Behind the mesh basket of a pool cleaner, this last filter stops fine dirt before the pump. It stands upright in a plastic well. From the well's floor: the side walls are 207 mm apart at the bottom and 212 mm at the top; sills 3 mm high leave 172 mm between them; the closed lid's underside lies 209 mm up in the middle and about 207 mm near the walls. Upright ribs and two side shoulders back the filter on the pump's side, at most 30 mm apart, and the basket stands 13.5 mm from the shoulders; small fingers at its foot reach 2.6 mm nearer. The suction is up to 0.05 bar. No water may pass round the edges, and the owner takes it out by hand to rinse it. 30,000 a year, plus spares.

Sealing round four edges and rinsing by hand both point to a soft pad that fits by its own spring. I cut it from open-cell polyurethane sheet; a steel-rule die gives the whole outline in one stroke, cheaply enough for spares.

It is 10 mm thick, which leaves 3.5 mm to the basket's wall and about 1 mm to the fingers at its foot. The ribs behind it carry the suction, so it needs no frame.

The outline is larger than the well. It is 211 mm wide near the foot and 216 mm at the top, so each side is squeezed by 2 mm. It is 211 mm high: the foot presses 0.5 mm into the floor, and the closing lid presses the top down by up to 2 mm.

The lowest 3 mm narrows to 173 mm, to fit between the sills and rest on them. The top corners slope a little, as the lid does.

The model, in CadQuery:

```python
"""Filter foam, drawn lying flat: y points up the well, whose floor is at y = 21.5."""

import math
import cadquery as cq

FLOOR_Z = 18
TUB_WALL = 3.5
FLOOR_TOP = FLOOR_Z + TUB_WALL
WELL = [(-106.5, -2.5, 5), (-86, -2.5, 3), (-80, -10, 4), (80, -10, 4), (86, -2.5, 3), (106.5, -2.5, 5), (106.5, 110.5, 8), (-106.5, 110.5, 8)]
WELL_WALL = 3
WELL_DRAFT = 0.7
SILL_X = 86
FOAM_T, FOAM_TOP, FOAM_GRIP = 10, 232, 2
HINGE_X = 65


def slope(degrees):
    return math.tan(math.radians(degrees))


def well_x(z, inset=0):
    return WELL[5][0] + (z - FLOOR_TOP) * slope(WELL_DRAFT) - inset


# corners of the right half, from the sill to the shoulder: x, y, radius
FOAM_FOOT, FOAM_SHOULDER = FLOOR_TOP - 0.5, FOAM_TOP - 2.5
FOAM = [(SILL_X + 0.5, FOAM_FOOT, 1), (SILL_X + 0.5, FOAM_FOOT + WELL_WALL, 1), (well_x(FOAM_FOOT, WELL_WALL - FOAM_GRIP), FOAM_FOOT + WELL_WALL, 2),
        (well_x(FOAM_SHOULDER, WELL_WALL - FOAM_GRIP), FOAM_SHOULDER, 4)]

# the shallow bend at the hinge, radius 100
HINGE_R = 100
tilt = math.atan2(FOAM_TOP - FOAM_SHOULDER, FOAM[-1][0] - HINGE_X)
reach = HINGE_R * math.tan(tilt / 2)

foam = (
    cq.Workplane("XY")
    .polyline([(0, FOAM_FOOT)] + [(x, y) for x, y, r in FOAM])
    .lineTo(HINGE_X + reach * math.cos(tilt), FOAM_TOP - reach * math.sin(tilt))
    .tangentArcPoint((HINGE_X - reach, FOAM_TOP), relative=False)
    .lineTo(0, FOAM_TOP)
    .close()
    .extrude(FOAM_T)
)
for x, y, r in FOAM:
    foam = foam.edges(cq.selectors.NearestToPointSelector((x, y, FOAM_T / 2))).fillet(r)

result = foam.mirror("YZ", union=True)
```
